- Keeps a toothed belt from running off the inner side of a small pulley.
- Pulley: 43.7 mm over the teeth, 18 mm wide, on a 15 mm shaft. The belt's back runs at 22.85 mm radius.
- The part is clamped on the shaft between the pulley's face and a shoulder. On two of the three shafts that shoulder is only 17 mm across, with a 0.3 mm chamfer.
- An M6 screw in the shaft's end does the clamping.
- Axial space between shoulder and pulley: 1.5 mm.
- Speed up to 300 rpm; damp, with some grit.
- Three a machine, 900 a year.

The narrow shoulder decides the material. With a 15.3 mm bore it touches the disc on a ring only about 0.55 mm wide, and the full clamping force of the screw goes through it. Aluminium sheet is softer and more likely to dent there, which would cost the screw its tension, so I use 304 sheet, 1.5 mm thick to fill the space.

The rim is 48 mm across and stands 1.15 mm above the belt's back, enough to catch a belt that wanders. It needs no key, since it is clamped and carries no torque.

Laser cutting gives the whole shape. Tumbling then rounds the rim, because a sharp cut edge would shave the belt's side. Stainless steel needs no coating that the belt could wear off.

The model, in build123d:

```python
"""Pulley flange."""

from build123d import *

PILOT = 0.3  # play of a spigot or panel fitting in a laser-cut hole
B6202 = (15, 35, 11, 21.4)
FRAME_T = 2.5
BELT_FLANGE_D = 48
BELT_FLANGE_T = 1.5


def top_view(z=0.0):
    return Plane.XY.offset(z)


def rounds(plane, d, depth, spots=((0, 0),), mode=Mode.ADD):
    """Cylinders that stand on the plane; a negative depth goes below it."""
    with BuildSketch(plane) as circles:
        with Locations(*spots):
            Circle(d / 2)
    extrude(circles.sketch, amount=depth, dir=plane.z_dir, mode=mode)


def holes(plane, d, spots=((0, 0),), reach=FRAME_T):
    """Through holes that reach to both sides of the plane."""
    rounds(plane.offset(-reach), d, 2 * reach, spots, Mode.SUBTRACT)


bore = B6202[0] + PILOT
d = BELT_FLANGE_D

with BuildPart() as disc:
    rounds(top_view(), d, BELT_FLANGE_T)
    holes(top_view(), bore)

result = disc.part
```
